Two axes of a laboratory robot, lift and reach, are each driven by a stepper motor with a lead screw. One bracket must serve both. It holds the motor square to a flat wall. Datum: the screw's axis at the motor's front face, in mm. Left and right are as seen facing the wall, with the motor below.

- Motor: 42 square, pilot 22 across, four M3 threads on a 31 square, 4.5 deep. The 8 mm screw passes through the bracket.
- The wall is parallel to the screw, 25 from its axis. It has two 4.5 holes, 4.8 in front of the motor's face, one 3 to the left of the axis and one 9 to the right.
- A rubber buffer, 8 across on an M3 stud, ends the axis's travel. It stands on the side away from the motor, 16.5 to the left.
- Largest thrust along the screw: 136 N.
- Room: 44 square about the axis, wall side open.
- 300 a year.

I make one bracket for both axes, so one jig serves 300 pieces a year. It is a plain block of 6061-T6, 46 x 42 x 9.53 mm, milled because the motor's face and the wall's face must be square to each other.

A 22.2 mm hole takes the motor's pilot and centres the screw. The edge toward the wall has two M4 threads, 11 mm deep, which end about 3 mm before that hole.

Thrust tries to tip the bracket off the wall: 136 N x 25 mm = 3.4 N m. The screws sit in the middle of the thickness, 4.8 mm from either edge, so they take about 710 N together. A thinner block would shorten that lever and load them more.

The motor's threads are only 4.5 mm deep. Counterbores of 1.2 mm let M3 x 12 screws enter by 3.7 mm, where a flat face would give 2.5 mm, and they still stop short of the bottom. The buffer's M3 hole lies between two of these screws.

The part in FreeCAD (millimetres):

```python
"""Motor mount. For a NEMA 17 motor: one carries the lift's, one the reach's."""

import FreeCAD as App
import Part
from FreeCAD import Vector

X, Z = Vector(1, 0, 0), Vector(0, 0, 1)
SIDES = (-1, 1)


def grid(w, h, x=0, y=0):
    return [(x + i * w / 2, y + j * h / 2) for i in SIDES for j in SIDES]


PLATE_T = 9.53
CLEAR = {2: 2.4, 2.5: 2.9, 3: 3.4, 4: 4.5, 5: 5.5, 6: 6.6, 8: 9}
CAP_HEAD = {2: 3.8, 2.5: 4.5, 3: 5.5, 4: 7, 5: 8.5, 6: 10, 8: 13}
MOTORS = {8: (20, 16, 2, 15, 2.5), 11: (28, 23, 2.5, 22, 3.5), 17: (42, 31, 3, 22, 4.5)}  # NEMA: square, hole pitch, hole, pilot, hole depth
MOUNT_SINK = 1.2
MOUNT_EDGE, MOUNT_W, MOUNT_BUMPER = 25, 42, Vector(0, -16.5, PLATE_T)
MOUNT_SCREWS = [Vector(-MOUNT_EDGE, y, PLATE_T / 2) for y in (-3, 9)]


def drill(places, d, depth, way=-Z):
    return [Part.makeCylinder(d / 2, depth, p, way) for p in places]


def counterbore(places, m, depth):
    return drill(places, CLEAR[m], PLATE_T) + drill(places, CAP_HEAD[m] + 1, depth)


def motor_holes(nema, z=0):
    return [Vector(x, y, z) for x, y in grid(MOTORS[nema][1], MOTORS[nema][1])]


mount = Part.makeBox(MOUNT_EDGE + MOUNT_W / 2, MOUNT_W, PLATE_T, Vector(-MOUNT_EDGE, -MOUNT_W / 2, 0))
holes = drill([Vector(0, 0, PLATE_T)], MOTORS[17][3] + 0.2, PLATE_T)
holes += counterbore(motor_holes(17, PLATE_T), 3, MOUNT_SINK)
holes += drill([MOUNT_BUMPER], 3, PLATE_T)
holes += drill(MOUNT_SCREWS, 4, 11, X)
for hole in holes:
    mount = mount.cut(hole)

result = mount.removeSplitter()
Part.show(result)
```
